A lithium cell lies in the tray of a portable pump unit, on foam tape and two cradles. It must stay there when the unit falls off a table.

Datum: the highest line of the cell, at its mid-length.

- Cell: 18.4 mm across, 68 mm long, 44 g.
- Two bosses, 4.6 mm across, stand beyond the cell's ends, 37.2 mm either side of the middle. Their tops are level with the top of the cell, and they take 2.2 mm tapping screws from above.
- Load: 43 N upward, the cell's weight at 100 g.
- The cell must not be dented or shift sideways.
- It is fitted from above, after the cell.
- 20,000 a year.

With boss tops and cell top level, a flat bar 2 mm thick can lie on all three. It is 12 mm wide and 80.4 mm long, with 2.5 mm holes for the screws.

Two rails, 1.6 mm wide and 66 mm long, run under its edges. Their undersides are hollowed to the cell's 9.2 mm radius, so they bear along the can without denting it and keep it from moving sideways. They are about 2.2 mm deep at the outside, and stiffen the bar as well.

In a fall the cell is stiffer than the bar and presses near the rails' ends, 4.2 mm from each screw. There the plain bar bears 22 N × 4.2 mm / 8 mm³ = 12 MPa, well under ABS's yield of about 40.

It is injection moulded in ABS. Bar and rails draw straight up and down, so the mould needs no slides.

The model, in CadQuery:

```python
"""Cell clamp. Holds the cell down on its tape between two rails."""

import cadquery as cq

BAR_W = 12
BAR_T = 2
CELL_D = 18.4
CELL_L = 68
CELL_REACH = 37.2
SMALL_HOLE = 2.5


def holding_bar(reach):
    """A flat bar along Y on z = 0, with a screw hole at each end."""
    return (
        cq.Workplane("XY")
        .rect(BAR_W, 2 * reach + 6)
        .extrude(BAR_T)
        .edges("|Z")
        .fillet(2)
        .faces(">Z")
        .workplane()
        .rarray(1, 2 * reach, 1, 2)
        .hole(SMALL_HOLE)
    )


cell = (
    cq.Workplane("XZ", origin=(0, 0, -CELL_D / 2))
    .circle(CELL_D / 2)
    .extrude(CELL_L / 2, both=True)
)

rails = (
    cq.Workplane("XY")
    .rarray(BAR_W - 1.6, 1, 2, 1)
    .rect(1.6, CELL_L - 2)
    .extrude(-2.6, taper=1)
    .cut(cell)
)

result = holding_bar(CELL_REACH).union(rails)
```
